A small holder puts a suction cup between the two jaws of a label gripper. Datum: back edge of the gripper's top face, in the middle between the jaws; y forward along the jaws' axis, z up.

The gripper's body lies under y 0 to 26, and the cup's axis is at y 49. The cup is 12 high and its lip must be at z 26. Cup and hose fitting each have an M6 spigot 6 long; the fitting comes from below. The body takes two M4 screws at y 7 and 19. The jaws' fingers leave 22 mm free in x.

The cup pulls with 11 N at most, and the head moves at up to 1 m/s. Weight counts. Four per cell, 80 a year.

The lip at z 26 less a 12 mm cup leaves a bracket 14 mm high. That happens to suit the air path: one M6 thread right through takes the cup from above and the fitting from below, 6 mm each, with 2 mm left between them. No cross drilling and no plug are needed.

It is a plain bar, 14 mm wide, so each jaw finger passes with 4 mm to spare. It is 57 mm long and ends 8 mm past the cup's axis, which leaves at least 4 mm of metal round the thread.

Two M4 screws with sunk heads hold it to the gripper. The cup's 11 N act 30 mm beyond the outer screw, only 0.33 N m, so aluminium is ample and keeps the moving head light. It is milled from a 6061 block.

Without holes the bar could neither be screwed to the gripper nor take cup and fitting. So it has, all at x 0, two 4.5 mm holes right through at y 7 and 19, counterbored 8 mm wide and 4.5 deep from above, and the M6 thread right through at y 49, which the program draws at its major diameter.

CAD program (CadQuery, mm):

```python
"""Cup bracket."""

import cadquery as cq

CUP_H = 12
GRIPPER_BODY = (52, 10, 65, 26)
FINGER_T = 8
JAW_W = 30
CUP_LIP = 91
PORT = 6  # M6 spigots of cup and hose fitting

thickness, reach = CUP_LIP - CUP_H - GRIPPER_BODY[2], GRIPPER_BODY[3] + FINGER_T + JAW_W / 2  # reach: from the datum to the cup's axis

bracket = (
    cq.Workplane("XY")
    .box(14, reach + 8, thickness, centered=(True, False, False))
    .edges("|Z")
    .fillet(3)
    # M4 screws with sunk heads
    .faces(">Z")
    .workplane(origin=(0, 0, 0))
    .pushPoints([(0, 7), (0, 19)])
    .cboreHole(4.5, 8, 4.5)
    # M6 right through, drawn at the thread's major diameter
    .faces(">Z")
    .workplane(origin=(0, 0, 0))
    .pushPoints([(0, reach)])
    .hole(PORT)
)

result = bracket
```
